The front of an actuator's piston rod carries a valve lever, which the pilot works through control tubes. This piece is the lever's pivot, and it also takes the pilot's full force when hydraulic pressure is lost.

Datum: the rod's axis, 17 mm ahead of its end face. The rod has a 3/8-24 thread 17 mm deep, with a 5.5 mm check nut against its face. A standard 1.57 mm locking key lies under the nut, its inner face 3.25 mm from the axis.

The pivot is a bronze bush, 6.39 mm outside, 23.2 mm above the datum. A 6.02 mm cross pin at the datum belongs to the lever; it must move 1.09 mm fore and aft, then bear. The lever straddles the piece with a 5.6 mm slot, clear to 28.5 mm up. The fork's floor is 9.5 mm ahead and comes 1.1 mm closer.

In push the pin brings 4.77 kN, and the bush 0.32 kN the other way; in pull they bring 4.13 and 0.32 kN the same way. Outdoors, -54 to +82 °C, 300 yearly.

The pin's hole decides the lower end: 6.02 + 2 × 1.09 gives 8.2 mm. A boss of 8 mm radius leaves 3.9 mm of wall around it, and clears the approaching fork by 0.4 mm. 

The blade is 5.4 mm thick, 0.1 mm free each side in the lever's slot. A 7 mm wide web rises to an eye of 5 mm radius for the bush, which is enough for 0.32 kN. Outer edges are rounded to 1.5 mm.

The 3/8-24 shank enters the rod by 14 mm. Its root is relieved to 8.1 mm, so that the thread can run out ahead of the nut. Less the keyway, that leaves 50 mm², but the shank meets the 5.4 mm blade over only 40 mm². There the net 4.45 kN gives 111 MPa, and the bush's force adds 320 × 23.2 / 47 = 158 MPa in bending.

It is 42CrMo4, milled from both sides with a square tail, from which the shank is turned. The keyway's floor is 3.2 mm from the axis.

CAD program (CadQuery, mm):

```python
"""Pivot lug."""

from math import sqrt
import cadquery as cq

UNF_3_8_D = 9.53  # 3/8-24, both rod ends
ROD_FRONT = -40
END_GRIP = 14
END_SLOT_W = 1.65
END_KEYWAY_R = 3.2
END_KEYWAY_L = 7.5
PIVOT_Y = -57
PIVOT_Z = 23.2
STOP_HOLE = 8.2
EYE_T, EYE_ROUND, EYE_BLEND = 5.4, 1.5, 3.5
BUSH_D = 6.35
LUG_EYE_R, LUG_BOSS_R, LUG_BACK, LUG_WAIST, LUG_RELIEF_D, LUG_RELIEF_L = 5, 8, 9, 2, 8.1, 2.5  # the waist is the web's reach ahead of the axis, below the eye


def half_section(points, plane="XZ"):
    """Half the section of a round piece, from (diameter, length) points."""
    return cq.Workplane(plane).polyline([(d / 2, z) for d, z in points]).close()


def end_keyway(plane, start, end):
    """The keyway in a rod end's shank, on its left side; start and end lie along the plane's x."""
    return plane.center((start + end) / 2, 0).slot2D(abs(end - start), END_SLOT_W).extrude(-UNF_3_8_D / 2)


LUG_END = ROD_FRONT - PIVOT_Y + END_GRIP
LUG_SHANK = [(UNF_3_8_D - 1.6, LUG_END), (UNF_3_8_D, LUG_END - 0.8), (UNF_3_8_D, LUG_BACK + LUG_RELIEF_L), (LUG_RELIEF_D, LUG_BACK + LUG_RELIEF_L), (LUG_RELIEF_D, LUG_BACK)]


def lug_side():
    return (
        cq.Workplane("YZ")
        .moveTo(0, -LUG_BOSS_R)
        .lineTo(LUG_BACK, -LUG_BOSS_R)
        .lineTo(LUG_BACK, LUG_BOSS_R)
        .lineTo(LUG_EYE_R, LUG_BOSS_R)
        .lineTo(LUG_EYE_R, PIVOT_Z)
        .threePointArc((0, PIVOT_Z + LUG_EYE_R), (-LUG_WAIST, PIVOT_Z - sqrt(LUG_EYE_R**2 - LUG_WAIST**2)))
        .lineTo(-LUG_WAIST, sqrt(LUG_BOSS_R**2 - LUG_WAIST**2))
        .threePointArc((-LUG_BOSS_R, 0), (0, -LUG_BOSS_R))
        .close()
    )


# the three inner corners of the web, then the rims of both sides except at the back
lug = (
    lug_side()
    .extrude(EYE_T / 2, both=True)
    .edges("|X")
    .edges(cq.selectors.BoxSelector((-1, -LUG_WAIST - 1, LUG_BOSS_R - 1), (1, LUG_EYE_R + 1, PIVOT_Z - 3)))
    .fillet(EYE_BLEND)
    .faces("|X")
    .edges("not >Y")
    .fillet(EYE_ROUND)
)

shank = half_section([(0, LUG_END), *LUG_SHANK, (0, LUG_BACK)], "XY").revolve(360, (0, 0, 0), (0, 1, 0))
keyway = end_keyway(cq.Workplane("YZ", origin=(-END_KEYWAY_R, 0, 0)), LUG_END - END_GRIP - END_KEYWAY_L, LUG_END + END_SLOT_W)

result = (
    lug.union(shank)
    .copyWorkplane(cq.Workplane("YZ", origin=(EYE_T / 2, 0, 0)))
    .pushPoints([(0, PIVOT_Z)])
    .hole(BUSH_D)
    .pushPoints([(0, 0)])
    .cskHole(STOP_HOLE, STOP_HOLE + 0.6, 90)
    .cut(keyway)
)
```
